We need the removable top of a mesh pad, two per oil mist collector, 120 a year. A pad is a tray of knitted stainless wire 100 thick, and air rises through it. The top keeps the mesh in and comes off when the mesh is changed.

From the pad's centre:
- The tray's upright walls measure 560 x 850 outside, with corners of 3 radius. The top lies on their edge.
- Four posts of 10 diameter, tapped M5, end level with that edge, 86.3 to each side and 202 to front and rear. Their screws have 9.5 mm heads.
- Fixed guides reach over the long edges by 18 and hold the pad down. Their undersides are 2.5 above the tray's edge.
- The deck below has an opening of 510 x 800.

Each pad passes 3,500 m³/h, and the air lifts the mesh with about 80 N. Oil and a monthly coolant rinse wet everything.

The top should hold the mesh down and otherwise be out of the air's way. I make it a flat grid of 1.5 mm stainless steel 304, laser cut and passivated, because a coating would wear where the pad slides under its guides. At 1.5 it leaves 1 mm of play there.

The outline follows the tray, 560 x 850. A rim 25 wide leaves the same 510 x 800 clear as the deck, and the guides, which cover 18, stay on the rim.

Two bars along and three across, each 8 wide, divide the opening into twelve windows of 165 x 194. About 94% of it stays open.

The four screw holes, 5.5 in diameter, lie where bars cross. With 10 mm radii in the windows' corners, the nearest edge is almost 10 from the hole's centre. The screw heads therefore sit fully on metal, which an 8 mm bar alone would not give them.

The part in FreeCAD (millimetres):

```python
"""Pad top grid. Comes off for changing the mesh."""

import FreeCAD as App
import Part
from FreeCAD import Vector

SIDES = (-1, 1)
CLEARANCE = {4: 4.5, 5: 5.5, 6: 6.6, 8: 9, 10: 11, 12: 14, 16: 18}
PORT_CORNER = 10
PAD_W = 560
PAD_L = 850
PAD_T = 1.5
PAD_RIM = 25
GRID_BAR, GRID_ACROSS, GRID_ALONG = 8, 3, 4
GRID_PITCH_X, GRID_PITCH_Y = (PAD_W - 2 * PAD_RIM + GRID_BAR) / GRID_ACROSS, (PAD_L - 2 * PAD_RIM + GRID_BAR) / GRID_ALONG
POST_SCREW = 5
POSTS = [(a * GRID_PITCH_X / 2, b * GRID_PITCH_Y) for a in SIDES for b in SIDES]


def rounded_box(x, y, width, height, t, radius):
    """A box about (x, y), standing on z = 0, with its upright edges rounded."""
    box = Part.makeBox(width, height, t, Vector(x - width / 2, y - height / 2, 0))
    upright = [e for e in box.Edges if e.BoundBox.ZLength > t / 2]
    return box.makeFillet(radius, upright)


def plate(w, h, t, holes=(), windows=(), corner=0):
    """A cut rectangle about its middle. Holes are (x, y, d), windows (x, y, width, height, radius)."""
    if corner:
        blank = rounded_box(0, 0, w, h, t, corner)
    else:
        blank = Part.makeBox(w, h, t, Vector(-w / 2, -h / 2, 0))
    cuts = [Part.makeCylinder(d / 2, t, Vector(x, y, 0)) for x, y, d in holes]
    cuts += [rounded_box(x, y, width, height, t, radius) for x, y, width, height, radius in windows]
    return blank.cut(cuts) if cuts else blank


def holes_at(points, d, rise=0):
    return [(x, y + rise, d) for x, y in points]


w = PAD_W
length = PAD_L
t = PAD_T
rim = PAD_RIM
corner = 2 * PAD_T
holes = holes_at(POSTS, CLEARANCE[POST_SCREW])

pitch_x, pitch_y = (w - 2 * rim + GRID_BAR) / GRID_ACROSS, (length - 2 * rim + GRID_BAR) / GRID_ALONG
windows = [
    ((i - (GRID_ACROSS - 1) / 2) * pitch_x, (j - (GRID_ALONG - 1) / 2) * pitch_y,
     pitch_x - GRID_BAR, pitch_y - GRID_BAR, PORT_CORNER)
    for i in range(GRID_ACROSS) for j in range(GRID_ALONG)
]

result = plate(w, length, t, holes, windows, corner)
Part.show(result)
```
